- The sprocket at the tip of a robot's flipper. It turns round its own motor inside a rubber track, in mud and grit.
- Datum: the track's middle plane, inward positive.
- Track: inner face at radius 88. Its lugs come every 18° round the sprocket, 13 high, 21 along by 20 across at the root and 8 by 9 at the tip.
- The endless track goes on sideways from the inner side. A separate ring, 3 mm thick with a 122.4 mm bore, then closes that side, held by 20 M3 screws at radius 76. Its outer face lies at +17.
- Motor: 98 mm across, from −30 to +17.
- Motor hub: face at +24, with a 24 mm pilot and six M4 threads on a 41 mm circle.
- Torque: 30 N m peak.
- Weight at the tip must be lifted by the motor.
- 10 a year.

At ten a year I turn the drum from 6061, then mill the tooth gaps, windows and holes.

The hub's face lies 7 mm beyond the rim's inner edge, so the wheel becomes a cup round the motor. Its 4 mm face stands 11 mm proud of the 34 mm wide rim. The track then pulls over the motor's body instead of beyond its end.

A 3 mm flange closes the outer side. The gaps are open on the inner side until the ring closes them. They are 28 mm wide, which gives the 20 mm lugs 4 mm each way. Gap roots lie at radius 69, 6 mm below the lug tips, as room for mud. The flanks flare by 24° to let the lugs in and out. The lugs push on the teeth at a radius of about 81.5 mm, halfway up, so the peak force there is about 30 / 0.0815 = 368 N.

Inside, a 114 mm bore leaves 8 mm round the motor. A wider 126 mm mouth thins the rim to 6 mm under the gaps, and six 28 mm windows take more weight out of the face.

CAD program (CadQuery, mm):

```python
"""Planet sprocket. z = 0 is the flange's outer face, at -17 from the track's middle plane; z points inward."""

import math
import cadquery as cq

TEETH = 20
RIM_R = 88
PITCH = {3: 0.5, 4: 0.7, 5: 0.8, 6: 1, 12: 1.75}
CORE = {3: 2.5, 4: 3.3, 5: 4.2, 6: 5, 12: 10.2}
CLEAR = {3: 3.4, 4: 4.5, 5: 5.5, 6: 6.6}
SINK = {3: 6.72, 4: 8.96}  # countersinks for ISO 10642
LEAD_IN = 0.5
HUB_PILOT_D = 24
HUB_PCD = 41
SPROCKET_WIDE, RING_T, FACE_T, PLANET_PROUD = 34, 3, 4, 11
CUP_D, MOUTH_D, MOUTH_DEEP, DRUM_BORE = 122, 126, 26, 114
WINDOW_D, WINDOW_R, RING_SCREW_R = 28, 42, 76
GAP_AT, GAP_R, GAP_FLARE = 75, 6, 24  # the gap between two teeth: centre and radius of its root, angle of its flanks
RING_SCREW_DEEP = 9


def tapped(plane_points, m, depth):
    """A blind thread; the core hole goes three pitches deeper."""
    return plane_points(TEETH).hole(m, depth), CORE[m], depth + 3 * PITCH[m]


def tooth_gap(height):
    flare = math.radians(GAP_FLARE)
    root = (GAP_AT - GAP_R * math.sin(flare), GAP_R * math.cos(flare))
    tip = (RIM_R + 2, root[1] + (RIM_R + 2 - root[0]) * math.tan(flare))
    return (
        cq.Workplane("XY", origin=(0, 0, RING_T))
        .moveTo(*root)
        .threePointArc((GAP_AT - GAP_R, 0), (root[0], -root[1]))
        .lineTo(tip[0], -tip[1])
        .lineTo(*tip)
        .close()
        .extrude(height)
    )


def tapped(part, z, m, depth):
    """A blind thread; the core hole goes three pitches deeper."""
    for d, deep in ((m, depth), (CORE[m], depth + 3 * PITCH[m])):
        tool = (
            cq.Workplane("XY", origin=(0, 0, z))
            .polarArray(RING_SCREW_R, 180 / TEETH, 360, TEETH)
            .circle(d / 2)
            .extrude(-deep)
        )
        part = part.cut(tool)
    return part


teeth_top, top = SPROCKET_WIDE - RING_T, SPROCKET_WIDE + PLANET_PROUD

cup = cq.Workplane("XY").circle(CUP_D / 2).extrude(top).faces(">Z").edges().chamfer(1.5)
wheel = (
    cq.Workplane("XY")
    .circle(RIM_R)
    .extrude(teeth_top)
    .union(cup)
    .cut(cq.Workplane("XY").circle(MOUTH_D / 2).extrude(MOUTH_DEEP))
    .cut(cq.Workplane("XY").circle(DRUM_BORE / 2).extrude(top - FACE_T))
)

gap = tooth_gap(teeth_top)
for k in range(TEETH):
    wheel = wheel.cut(gap.rotate((0, 0, 0), (0, 0, 1), 360 * k / TEETH))

wheel = (
    wheel.faces(">Z")
    .workplane(origin=(0, 0, top))
    .hole(HUB_PILOT_D)
    .edges()
    .filter(lambda e: e.geomType() == "CIRCLE" and abs(e.radius() - HUB_PILOT_D / 2) < 1e-4)
    .chamfer(LEAD_IN)
)
wheel = (
    wheel.faces(">Z")
    .workplane(origin=(0, 0, top))
    .polarArray(WINDOW_R, 0, 360, 6)
    .hole(WINDOW_D)
    .faces(">Z")
    .workplane(origin=(0, 0, top))
    .polarArray(HUB_PCD / 2, 30, 360, 6)
    .cskHole(CLEAR[4], SINK[4], 90)
)

result = tapped(wheel, teeth_top, 3, RING_SCREW_DEEP)
```
